The roof of an animatronic lizard's mouth needs a soft, coloured lining that holds the upper teeth and hides the mechanism behind the gape, 20 a year. Measured ahead of the jaw's hinge, it lies from 70 to 551 in a 6 mm deep recess along the inner edge of the head's foam, follows a lip line that climbs from 71 below the hinge at the front to 4 above at the rear, and widens to 177 each side of the middle. Up to 522 the head is hollow and the recess only a ledge, 4 to 15 wide on each side; a steel tube of the skull passes 3 above the lining. The 32 rubber teeth, 6.5 mm thick, stand 23 apart along its edge and 7 inside it, on a common band 20 wide and 3 thick, which ends 180 ahead of the hinge. Behind the lining a moving rod shows through the open mouth; the lower jaw's lining ends 70 ahead of the hinge. The lower jaw's two steel arms, 64 to 70 each side of the middle, slope down and ahead from the hinge.

The lining is moulded in pink foam, so its colour goes right through and it gives under a finger. It is 8 mm thick: 6 fill the recess, and 2 stand proud as a gum.

Between the ledges the lining has nothing above it, and alone it is too limp. Across 300 mm, 8 mm of soft foam (200 kg/m³, 0.5 MPa) sags by about 10 mm, while at the rear the lower lining lies only 2 to 7 mm below it when the mouth is shut. So a 1 mm aluminium sheet, bent to the lip line, is glued to its back from 75 to 365 ahead of the hinge. Its sides lie 16 inside the lining's edge, clear of the ledges. It goes on once the teeth are in, as it lies over their band, and adds 0.2 kg. Being of another material, it is a piece of its own: the program builds it as `sheet`, and the foam as `result`. With it the sag is about 1 mm, and the skull's tube is still cleared by 2. Further ahead the ledges are at most 180 apart, and the foam alone sags by 10 × (180/300)⁴, also about 1 mm.

The teeth come through from behind. Each has a 6.6 mm socket, and their band lies in a 3 mm rebate in the back of the lining. The band is glued to the lining and to the head's foam, whose ledge covers only its outer 6 to 15 mm along the sides. As the band is 20 wide, a tooth can't be pulled out through its 6.6 mm hole.

At the rear a curtain hangs from the lining, 300 wide and reaching about 32 mm below it. It blocks the view of the rod. Its lower part lies 50 to 57 mm ahead of the hinge, behind the end of the lower lining at 70, so the two don't meet when the mouth shuts. As drawn, the jaw's arms then come within 0.5 mm of the curtain's lower rear edge. The lining's sag of about 1 mm closes that gap, so they touch it lightly, and the foam gives. As one piece with the palate, the curtain needs no fixing of its own.

The model, in build123d:

```python
"""Palate, with the sheet that stiffens it. The head points to -y and z is up; the jaw's hinge lies at y = -570, z = 775."""

from itertools import pairwise
from build123d import *

UPPER_LIP = [(-1160, 703), (-1010, 707), (-935, 721), (-860, 748), (-800, 763), (-730, 772), (-635, 779), (-500, 779)]
UPPER_GUM = [(0, -1121), (26, -1116), (48, -1099), (65, -1068), (79, -1020), (97, -940), (121, -860), (145, -790), (170, -700), (177, -640)]
GUM, GUM_PROUD = 8, 2
THROAT, THROAT_HALF = [(-642, 785), (-618, 785), (-620, 745), (-627, 745), (-629, 777), (-642, 777)], 150  # a curtain that shuts the gape off from the jaw's rod
TOOTH_D = 6.5
TOOTH_PITCH = 23
TOOTH_LENGTHS = (*[20] * 9, 16, *[12] * 4, 9, 7)
TOOTH_BAND = (20, 3, -750)  # the band that a jaw's teeth grow from, behind the lining: width, thickness, rear end
SHEET = (16, 1, -935, -645)  # the aluminium sheet on the lining's back: distance inside its edge, thickness, front and rear end
SIDES = {1: "Left", -1: "Right"}


def across(y, x=0, z=0):
    """The plane across the spine, facing forward."""
    return Plane((x, y, z), x_dir=(1, 0, 0), z_dir=(0, -1, 0))


def side_prism(profile, half_width=300):
    """A side profile of (y, z) corners, drawn out across the lizard."""
    return Solid.extrude(Face(Wire.make_polygon([(-half_width, y, z) for y, z in profile])), (2 * half_width, 0, 0))


def on_line(line, y):
    (y0, z0), (y1, z1) = next(pair for pair in pairwise(line) if y <= pair[1][0])
    return z0 + (z1 - z0) * (y - y0) / (y1 - y0)


def gum_slab(lip, gum, way):
    """The lining of a jaw, sunk into the foam behind the lip; way is 1 for the upper jaw."""
    with BuildPart() as slab:
        with BuildSketch(Plane.XY.offset(600)):
            with BuildLine():
                edge = Spline(*[(-x, y) for x, y in gum[:0:-1]], *gum)
                Line(edge @ 1, edge @ 0)
            make_face()
        extrude(amount=250)
        add(side_prism([(y, z - way * GUM_PROUD) for y, z in lip] + [(y, z + way * (GUM - GUM_PROUD)) for y, z in lip[::-1]]), mode=Mode.INTERSECT)
    return slab.part


def gum_edge(gum):
    return Edge.make_spline([(-x, y) for x, y in gum[:0:-1]] + gum)


def inside_gum(edge, along, depth):
    return edge.position_at(along) + edge.tangent_at(along).rotate(Axis.Z, 90) * depth


def tooth_places(lip, gum, way):
    """The place and length of each tooth of a jaw. A lower row, which isn't built here, would stand further in."""
    edge, teeth = gum_edge(gum), []
    for k, length in enumerate(TOOTH_LENGTHS):
        along = 0.5 + (k + 0.5) * TOOTH_PITCH / edge.length
        spot = inside_gum(edge, along, 7 if way > 0 else 11)
        for side in SIDES:
            place = Pos(side * spot.X, spot.Y, on_line(lip, spot.Y) - way * GUM_PROUD) * Rot(X=90 + 90 * way)
            teeth.append((place, length))
    return teeth


UPPER_JAW = (UPPER_LIP, UPPER_GUM, 1)


def band_room(lip, gum, way):
    """The rebate in the back of a lining that the teeth's band lies in."""
    (width, thickness, end), edge = TOOTH_BAND, gum_edge(gum)
    face = GUM - GUM_PROUD - thickness
    with BuildPart() as rebate:
        add(side_prism([(y, z + way * face) for y, z in lip] + [(y, z + way * GUM) for y, z in lip[::-1]]))
        split(bisect_by=across(end))
        with BuildSketch(Plane.XY.offset(600)):
            Polygon(*(inside_gum(edge, k / 24, width) for k in range(25)), align=None)
        extrude(amount=250, mode=Mode.SUBTRACT)
    return rebate.part


def tooth_sockets(jaw):
    return [band_room(*jaw), *(place * Solid.make_cylinder(TOOTH_D / 2 + 0.05, 4 * GUM, Plane.XY.offset(-2 * GUM)) for place, _ in tooth_places(*jaw))]


def stiffener(lip, gum):
    """The sheet that keeps the lining from sagging, bent to the lip line. It lies inside the ledges of the head's foam, and over the teeth's band."""
    (inset, thickness, front, rear), edge = SHEET, gum_edge(gum)
    back = [(y, on_line(lip, y) + GUM - GUM_PROUD) for y in (front, *(y for y, _ in lip if front < y < rear), rear)]
    with BuildPart() as sheet:
        with BuildSketch(Plane.XY.offset(600)):
            Polygon(*(inside_gum(edge, k / 24, inset) for k in range(25)), align=None)
        extrude(amount=250)
        add(side_prism(back + [(y, z + thickness) for y, z in back[::-1]]), mode=Mode.INTERSECT)
    return sheet.part


with BuildPart() as palate:
    add(gum_slab(UPPER_LIP, UPPER_GUM, 1))
    add(side_prism(THROAT, THROAT_HALF))
    add(tooth_sockets(UPPER_JAW), mode=Mode.SUBTRACT)

sheet = stiffener(UPPER_LIP, UPPER_GUM)  # a piece of its own, glued to the palate's back
result = palate.part
```
